- Yearly need: 200.
- This gear passes the motor's turning on to a reducer in a robot wrist, between two gears in line with it.
- Pinion: 30 teeth, 145 mm to one side. Driven gear: 62 teeth, 185 mm to the other. Both have module 2.5, 20 degrees, are 20 mm wide and have teeth thinned 0.1 mm.
- Datum: the inner faces of those gears, which lie in one plane.
- It runs on a ball bearing 25 x 52 x 15 that occupies 2 to 17 mm from the datum. A 32 mm spacer reaches the bearing's inner ring from below; a 32 mm axle flange holds that ring from 17 to 20 mm.
- The housing leaves a round room of 232 mm.
- Motor peak 34 N m, which is 907 N at each mesh; up to 1,340 rpm, reversing, in oil.
- A 101:1 reducer follows, so ordinary play is allowed.

Both centre distances give the same count: 2 x 145 / 2.5 - 30 = 86 teeth. The tip diameter is 220 mm and clears the housing by 6 mm.

The tooth load is light: 907 / (20 x 2.5 x 0.43) = 42 MPa at the root. Wear under constant reversing matters more, so I use 16MnCr5, hobbed, case-hardened and ground. Teeth thinned by 0.1 mm are enough, since the reducer divides the play by 101.

The bearing's outer ring is pressed into the bore against a 2 mm lip. The lip's 46 mm opening holds the ring by 3 mm a side and lets the 32 mm spacer through.

The web needs little metal for this load. Eight 25 mm holes on a 130 mm circle take out about 0.6 kg that the motor would otherwise speed up and stop. They leave 27 mm of rim under the teeth.

The model, in build123d:

```python
"""Axis 5 idler."""

import math
from collections import namedtuple
from types import SimpleNamespace
from build123d import *

def along_z(x=0, y=0, z=0, way=1):
    return Plane((x, y, z), x_dir=(1, 0, 0), z_dir=(0, 0, way))


def polar(radius, degrees, about=(0, 0)):
    return about[0] + radius * math.cos(math.radians(degrees)), about[1] + radius * math.sin(math.radians(degrees))


def bolt_circle(diameter, count, start=0):
    return [polar(diameter / 2, start + 360 * k / count) for k in range(count)]


Holes = namedtuple("Holes", "plane spots d depth kind", defaults=["plain"])
XY = Plane.XY
CUT = Mode.SUBTRACT
PITCH = {3: 0.5, 4: 0.7, 5: 0.8, 6: 1, 8: 1.25, 10: 1.5, 12: 1.75, 16: 2, 20: 2.5, 24: 3}
CLEARANCE = {3: 3.4, 4: 4.5, 5: 5.5, 6: 6.6, 8: 9, 10: 11, 12: 13.5, 16: 17.5}
PILOT, PORT_THREAD = 0.03, 14  # play of an H7/h6 pilot that centres a gear or a bearing; thread in a port
TIGHT = 0.012
PRESS = 0.05
GASKET_GAP = 0.8
LARGE = SimpleNamespace(
    name="Large", rated=30, peak=90, amps=12, flats=172, flange=180, corner=20, flange_t=16, circle=215, bolt=12, pilot=130, length=300,
    stator=150, gap=104, stack_z=32, stack=115, housing=154, lead_angle=270, core=40, journal=30, bearing=62, bearing_w=16, bearing_name="deep groove ball bearing 6206-2RS, 30 x 62 x 16",
    seal=47, shaft=28, shoulder=44, shaft_len=70, key=(8, 7, 22), brake=138, brake_amps=1, brake_len=55, brake_circle=122, brake_shaft=25, tie=6, tie_circle=166, lid_circle=156, earth_angle=112.5, power="M23")
SMALL = SimpleNamespace(
    name="Small", rated=11.4, peak=34, amps=5, flats=134, flange=134, corner=16, flange_t=14, circle=160, bolt=8, pilot=95, length=186,
    stator=115, gap=72, stack_z=27, stack=70, housing=104, lead_angle=180, core=28, journal=20, bearing=47, bearing_w=14, bearing_name="deep groove ball bearing 6204-2RS, 20 x 47 x 14",
    seal=35, shaft=18, shoulder=30, shaft_len=49, key=(6, 6, 16), brake=100, brake_amps=0.6, brake_len=38, brake_circle=88, brake_shaft=19, tie=5, tie_circle=129, lid_circle=121, earth_angle=22.5, power="M12 power")
SPIGOT = 5
SHIELD_T = 16
DRAFT = 1.1
RECESS = 2
LID_T = 6
for m in (LARGE, SMALL):
    m.cover_z, m.cover_top = m.housing + SHIELD_T, m.length - LID_T - GASKET_GAP
    m.brake_z = m.cover_z - RECESS
    m.resolver_z = m.brake_z + m.brake_len
    m.rear_bearing_z = m.housing - SPIGOT
    m.rear_flats = round(m.flats - 2 * (m.housing - m.flange_t) * math.tan(math.radians(DRAFT)))
    m.lead_r = (m.stator + m.gap) // 4 - 1
    m.bolts, m.ties, m.brake_bolts = bolt_circle(m.circle, 4, 45), bolt_circle(m.tie_circle, 4, 22.5), bolt_circle(m.brake_circle, 3)
    m.key_z, m.brake_key_z = -m.shaft_len + m.key[2] / 2 + 2, m.brake_z + 13
    m.lid_screws, m.earth = bolt_circle(m.lid_circle, 4, 67.5), along_z(*polar(m.brake / 2 - 6, m.earth_angle), m.cover_top - 8)
LARGE.lead_way, LARGE.brake_leads, LARGE.resolver_leads = [(2, -62, 230), (-8, -46, 262), (-36, -13, 270)], (-24, 34), 150
SMALL.lead_way, SMALL.brake_leads, SMALL.resolver_leads = [(-45, -2, 156), (-36, -16, 172), (-14, -31, 169)], (30, -26), 30
LARGE.thermistor_way, SMALL.thermistor_way = [(-5, -62, 226), (-18, -44, 240), (-42, -14, 236)], [(-45, 5, 156), (-36, 18, 172), (-14, 31, 169)]
COVER_FLAT = Plane((-LARGE.rear_flats / 2, 0, LARGE.cover_z - 2), x_dir=(0, -1, 0), z_dir=(-math.cos(math.radians(DRAFT)), 0, math.sin(math.radians(DRAFT))))
LARGE.sockets = [COVER_FLAT.shift_origin(COVER_FLAT.from_local_coords((0, height))) for height in (101, 67)]
SMALL.sockets = [along_z(0, y, SMALL.length) for y in (-30, 30)]


def reducer(name, ratio, rated, peak, flange, flange_t, body, length, out, carrier, case_bolts, out_bolts, motor, gap, kg):
    return SimpleNamespace(**locals())


COMPACT = reducer("Compact reducer", 105, 1000, 2000, 196, 16, 156, 30, 42, 130, (177, 8, 8), (76, 8, 12), SMALL, 52, 11)  # axes 4 and 6
MODULE_4 = 4
WHEEL_4 = 62
PINION_4 = 36
GEAR_4_W = 42
REAR_BEARING = (100, 140, 25)
SPLINE_MODULE = 1.5
SPLINE_TEETH = 63
SPLINE_LEN = 20
MODULE_5 = 2.5
PINION_5 = 30
IDLER_5 = 86
WHEEL_5 = 62
GEAR_5_W = 20
IDLER_BEARING = (25, 52, 15)


def rounded(corners):
    """Each corner as one point, or as start, middle and end of its fillet; a fillet takes less than half of each side."""
    points, bends = [Vector(*c[:2]) for c in corners], []
    for k, (point, corner) in enumerate(zip(points, corners)):
        back, on = points[k - 1] - point, points[(k + 1) % len(points)] - point
        if len(corner) < 3 or not corner[2]:
            bends.append([point])
            continue
        half = math.radians(back.get_angle(on)) / 2
        reach = min(corner[2] / math.tan(half), 0.49 * back.length, 0.49 * on.length)
        back, on = back.normalized(), on.normalized()
        bends.append([point + back * reach, point + (back + on).normalized() * reach * (1 - math.sin(half)) / math.cos(half), point + on * reach])
    return bends


def outline(corners, plane=XY):
    """A closed sketch through corners (x, y) or (x, y, fillet radius)."""
    with BuildSketch(plane) as sketch:
        with BuildLine():
            bends = rounded(corners)
            for bend, following in zip(bends, bends[1:] + bends[:1]):
                if len(bend) == 3:
                    ThreePointArc(*bend)
                if (following[0] - bend[-1]).length > 1e-6:
                    Line(bend[-1], following[0])
        make_face()
    return sketch.sketch


def box(x0, x1, y0, y1, radius=0):
    return [(x0, y0, radius), (x1, y0, radius), (x1, y1, radius), (x0, y1, radius)]


def slab(plane, corners, z0, z1, mode=Mode.ADD, taper=0, edge=0):
    """An outline extruded from z0 to z1 along the plane's normal; edge rounds both rims."""
    with BuildPart(mode=Mode.PRIVATE) as feature:
        extrude(outline(corners, plane.offset(z0)), z1 - z0)
        if taper:
            draft([face for face in feature.faces() if abs(face.normal_at().dot(plane.z_dir)) < 0.5], plane.offset(z0), taper)
        if edge:
            ends = feature.faces().sort_by(Axis(plane.origin, plane.z_dir))
            fillet(ends[0].edges() + ends[-1].edges(), edge)
    add(feature.part, mode=mode)


def turned(plane, profile, mode=Mode.ADD):
    """A profile of (radius, z) or (radius, z, fillet) revolved about the plane's normal."""
    return revolve(outline(profile, Plane(plane.origin, x_dir=plane.x_dir, z_dir=-plane.y_dir)), Axis(plane.origin, plane.z_dir), mode=mode)


def stepped(*steps, chamfer=0.5, bore=False, reliefs=()):
    """The flank of a shaft or bore from z0, d, z1, d, z2 ...; each outer corner is chamfered, but not where a thread meets its relief."""
    zs, radii, side, points = steps[::2], [d / 2 for d in steps[1::2]], -1 if bore else 1, []
    for k, r in enumerate(radii):
        for z, other, way in ((zs[k], radii[k - 1] if k else None, 1), (zs[k + 1], radii[k + 1] if k + 1 < len(radii) else None, -1)):
            size = chamfer if other is None else min(chamfer, side * (r - other) / 2) * ((2 * r, 2 * other) not in reliefs)
            points += [(r - side * size, z), (r, z + way * size)][::way] if size > 0 else [(r, z)]
    return points


def lathe_section(outer, inner=None):
    return outer + (inner[::-1] if inner else [(0, outer[-1][1]), (0, outer[0][1])])


def drilled_depth(holes):
    """How deep the drill's full diameter goes."""
    return holes.depth + {"tapped": 2 * PITCH.get(holes.d, 0), "reamed": 0.5}.get(holes.kind, 0)


def drill(*sets):
    tools = []
    for holes in sets:
        r, deep, full = holes.d / 2, drilled_depth(holes), PORT_THREAD if holes.kind == "port" else holes.depth
        core = {"tapped": round(holes.d - PITCH.get(holes.d, 0), 1) / 2, "reamed": r - 0.1, "port": r - 0.75}.get(holes.kind)
        floor = [(core, -full), (core, -deep), (0, -deep - 0.6 * core)] if core else [(0, -deep)]
        tool = turned(XY, [(0, 0.5), (r, 0.5), (r, -full), *floor], Mode.PRIVATE)
        tools += [holes.plane.location * Pos(*spot) * tool for spot in holes.spots]
    if tools:
        add(tools, mode=CUT)


def teeth(module, count, backlash, addendum=1):
    """Involute spur teeth, 20 degrees, with a tooth on +x."""
    pitch = module * count / 2
    base, tip, root = pitch * math.cos(math.radians(20)), pitch + addendum * module, pitch - 1.25 * module
    involute = lambda r: math.degrees(math.tan(a := math.acos(min(base / r, 1))) - a)
    half = lambda r: math.degrees((math.pi * module / 2 - backlash) / (2 * pitch)) + involute(pitch) - involute(r)
    radii = [root + (tip - root) * k / 4 for k in range(5)]
    with BuildSketch() as sketch:
        with BuildLine():
            for middle in [360 * k / count for k in range(count)]:
                for side in (-1, 1):
                    Spline(*[polar(r, middle + side * half(r)) for r in radii])
                RadiusArc(polar(tip, middle - half(tip)), polar(tip, middle + half(tip)), -tip)
                RadiusArc(polar(root, middle + half(root)), polar(root, middle + 360 / count - half(root)), -root)
        make_face()
    return sketch.sketch


def keyway(bore_d, key, z0, z1):
    """DIN 6885 keyway in a hub, toward +x."""
    slab(XY, box(0, keyway_top(bore_d, key), -(key[0] + TIGHT) / 2, (key[0] + TIGHT) / 2), z0, z1, CUT)


def key_floor(shaft_d, key):
    return shaft_d / 2 - key[1] / 2 - 0.5


def keyway_top(bore_d, key):
    return key_floor(bore_d, key) + key[1] + 0.3


def through(z, spots, thread, depth=None):
    return Holes(along_z(z=z), spots, CLEARANCE[thread], depth or z)


Gear = namedtuple("Gear", "module count width backlash inner key holes splined", defaults=[None, (), False])
BACKLASH, FINE_BACKLASH = 0.1, 0.015
SPLINE_START, SPLINE_PLAY = GEAR_4_W - 2 - SPLINE_LEN, 0.02
KEYED_HUB = (stepped(0, SMALL.shaft - TIGHT, GEAR_5_W, chamfer=0.3, bore=True), (SMALL.shaft, SMALL.key), [Holes(along_z(z=GEAR_5_W), bolt_circle(44, 2, 90), 6, GEAR_5_W, "tapped through")])  # H7/k6, with threads for a puller
GEARS = {
    "Axis 4 wheel": Gear(MODULE_4, WHEEL_4, GEAR_4_W, FINE_BACKLASH, stepped(0, REAR_BEARING[0] + PRESS + PILOT, SPLINE_START, SPLINE_MODULE * (SPLINE_TEETH - 2), GEAR_4_W, bore=True), splined=True),
    "Axis 4 pinion": Gear(MODULE_4, PINION_4, 38, FINE_BACKLASH, stepped(0, 40, 24, 96, 38, bore=True), None, [through(24, bolt_circle(*COMPACT.out_bolts[:2]), 12)]),
    "Axis 5 pinion": Gear(MODULE_5, PINION_5, GEAR_5_W, BACKLASH, *KEYED_HUB),
    "Axis 5 idler": Gear(MODULE_5, IDLER_5, GEAR_5_W, BACKLASH, stepped(0, 46, 2, IDLER_BEARING[1] - TIGHT, GEAR_5_W, bore=True), None, [Holes(along_z(z=GEAR_5_W), bolt_circle(130, 8), 25, GEAR_5_W)]),
    "Axis 5 wheel": Gear(MODULE_5, WHEEL_5, GEAR_5_W, BACKLASH, *KEYED_HUB)}


def spline_bore():
    return teeth(SPLINE_MODULE, SPLINE_TEETH, -SPLINE_PLAY, 1.2)


gear = GEARS["Axis 5 idler"]

with BuildPart() as wheel:
    extrude(teeth(gear.module, gear.count, gear.backlash), gear.width)
    turned(XY, lathe_section(gear.inner), CUT)
    if gear.key:
        keyway(*gear.key, 0, gear.width)
    if gear.splined:
        extrude(spline_bore(), gear.width, mode=CUT)
    drill(*gear.holes)

result = wheel.part
```
